A gear motor on a washer's roof has to turn a rubber-tyred wheel down beside the turntable, and this shaft joins them. Heights are from the middle of the foot bearing, a self-aligning one with a 20 mm bore. A rubber lip seal for a 20 mm shaft sits at 9 to 16 mm, and the shaft enters both from above. The closed housing's floor is at -24.5 mm.

The wheel has a 20 mm bore and a 6 mm cross hole at 39 mm. At the top, a sleeve with a 20 mm bore starts at 1115.5 mm and has a 6 mm cross hole at 1133.5 mm; the motor's own shaft ends at 1157.5 mm. A V-ring seal grips the shaft where it passes the roof, at 1097.5 mm.

The tyre is pressed sideways with 800 N at 66.5 mm and slips at 13 N m; speed is 7 rpm. The foot must be free to float a few millimetres up or down. Hot detergent spray hits most of the length. Quantity: 150 a year.

Wheel, bearing, both seals and sleeve all ask for 20 mm, so the 1169 mm shaft is one plain diameter, 19.98 mm, between its tapered ends. Without a shoulder, every part slides on, and the foot is free to move in its bearing while the shaft hangs from the sleeve's pin.

The weakest section is the wheel's cross hole. The foot bearing takes up to 800 N, so the moment there is 800 × 39 = 31 200 N mm. With the 6 mm hole taken out, the section modulus is about 385 mm³, which gives 81 MPa. The torque adds little. As the shaft turns under a sideways load, this stress reverses with every turn, and the edge of the hole about doubles it, to some 160 MPa. 304 bears about 240 MPa of such stress in air; hot detergent takes part of that margin.

Stainless 304 keeps the seals' running surfaces free of rust. Bar is sawn, turned at its ends, cross-drilled and centreless ground, which suits a long slender shaft with no steps.

The lower end tapers from 18 mm over 3 mm, so it opens the lip instead of cutting it. It stops 9 mm above the housing's floor, and the top stops 4 mm short of the motor's shaft.

The part in FreeCAD (millimetres):

```python
"""Drive shaft. z = 0 is its lower end, 15.5 mm below the middle of the foot bearing; the heights in the constants count from the floor that the washer stands on."""

import FreeCAD as App
import Part
from FreeCAD import Vector

DRIVE_SHAFT_D, DRIVE_SHAFT_PLAY, DRIVE_SHAFT_Z = 20, 0.02, (537, 1706)  # g6; it hangs from the motor, and its foot floats 5 up or down in its bearing
SHAFT_LEAD_IN = 3  # for the seals' lips
DRIVE_PIN_D, DRIVE_PIN_Z = 6, (591.5, 1686)
Y = Vector(0, 1, 0)

d, length = DRIVE_SHAFT_D - DRIVE_SHAFT_PLAY, DRIVE_SHAFT_Z[1] - DRIVE_SHAFT_Z[0]
lead_in = Part.makeCone((d - 2) / 2, d / 2, SHAFT_LEAD_IN)
body = Part.makeCylinder(d / 2, length - 1 - SHAFT_LEAD_IN, Vector(0, 0, SHAFT_LEAD_IN))
top = Part.makeCone(d / 2, (d - 2) / 2, 1, Vector(0, 0, length - 1))
shaft = body.multiFuse([lead_in, top]).removeSplitter()

for z in DRIVE_PIN_Z:
    place = Vector(0, -DRIVE_SHAFT_D / 2, z - DRIVE_SHAFT_Z[0])
    shaft = shaft.cut(Part.makeCylinder(DRIVE_PIN_D / 2, DRIVE_SHAFT_D, place, Y))

result = shaft
Part.show(result)
```
